- The part joins a robot's front bumper to its frame, and passes on the push when the bumper meets a post.
- Datum: x to the rear from the drive axle, y to the right of the middle, z up from the ground (mm).
- It rests on tubes whose tops are at z 171: a cross tube from x -235 to -205, and two stubs ahead of it at y -170 and 380.
- A leg of the battery tray stands on the cross tube's front face, from y -112 to 112. It reaches forward to x -237.6, and up past the plate.
- M8 bolts at (-268, -170), (-268, 380) and (-220, 335). A fourth at (-220, 363) also clamps a rail that lies on top at z 175.
- A steel band 32 high hangs below its front edge. The band's outer face is at x -284, from y -223 to 403, with 8 mm corner radii.
- Worst push: 615 N, anywhere along the front.
- Rain and wet grass; 150 a year.

All the supports lie in one plane, so a flat part will do: 4 mm S235, laser cut, with no bends. The thickness fills the step from the tubes at z 171 to the rail at z 175.

The front edge follows the band's outer face, corners included, so the band can be welded under it. Two tongues reach back over the cross tube. Between them the plate is only 44 mm deep, which clears the tray's leg by 2.4 mm. A 615 N push midway between the stubs, which are 550 mm apart, gives 85 N m. The strip alone has 1,290 mm³ in that direction, so it sees 66 MPa before the band helps.

The four bolt holes are 9 mm, which leaves the bumper a little room to be lined up. The plate has no other holes: one behind a stub bolt would end on the stub's closed top, and all it would do is hold rain against the steel.

CAD program (build123d, mm):

```python
"""Bumper plate."""

from build123d import *

CLEAR = {3: 3.4, 4: 4.5, 5: 5.5, 6: 6.6, 8: 9, 10: 11}
TUBE = 30
RAIL_X = (-235, 410)
FRONT_TUBE_X = RAIL_X[0] + TUBE / 2
STUB_Y = (-170, 380)
STUB_BOLT_X = -268
BUMPER_X, BUMPER_Y, BUMPER_R, BUMPER_RETURN, BUMPER_Z, BUMPER_T = -304, (-243, 423), 28, -258, (139, 175), 4
BUMPER_NOTCH, BUMPER_BACK, BUMPER_BAY = (-194, 396), -205, (-240, 200)
EDGE_T = 20
BUMPER_BOLT_Y, SPRAY_BOLT_Y = 335, 363


def outline(points, radius=0):
    """A closed outline; a third number rounds that corner, radius all others."""
    with BuildSketch() as flat:
        with BuildLine():
            Polyline(*[p[:2] for p in points], close=True)
        make_face()
        for point in points:
            if r := point[2] if len(point) > 2 else radius:
                fillet(flat.vertices().sort_by_distance((*point[:2], 0))[0], r)
    face = flat.sketch.face()
    return face if face.normal_at().Z > 0 else -face


BUMPER_BOLTS = [*[(STUB_BOLT_X, y) for y in STUB_Y], (FRONT_TUBE_X, BUMPER_BOLT_Y)]
BUMPER_LOW = BUMPER_Z[1] - BUMPER_T
BAND_X, BAND_Y, BAND_R = BUMPER_X + EDGE_T, (BUMPER_Y[0] + EDGE_T, BUMPER_Y[1] - EDGE_T), BUMPER_R - EDGE_T

(left, right), (near, far), (bay_x, bay_y) = BAND_Y, BUMPER_NOTCH, BUMPER_BAY
with BuildPart() as plate:
    with BuildSketch(Plane.XY.offset(BUMPER_LOW)):
        add(outline([(BAND_X, left, BAND_R), (BUMPER_RETURN, left), (BUMPER_RETURN, near), (BUMPER_BACK, near), (BUMPER_BACK, near + 26), (bay_x, near + 26), (bay_x, bay_y), (BUMPER_BACK, bay_y), (BUMPER_BACK, far),
                     (BUMPER_RETURN, right), (BAND_X, right, BAND_R)], 2))
        with Locations(*BUMPER_BOLTS, (FRONT_TUBE_X, SPRAY_BOLT_Y)):
            Circle(CLEAR[8] / 2, mode=Mode.SUBTRACT)
    extrude(amount=BUMPER_T)

result = plate.part
```
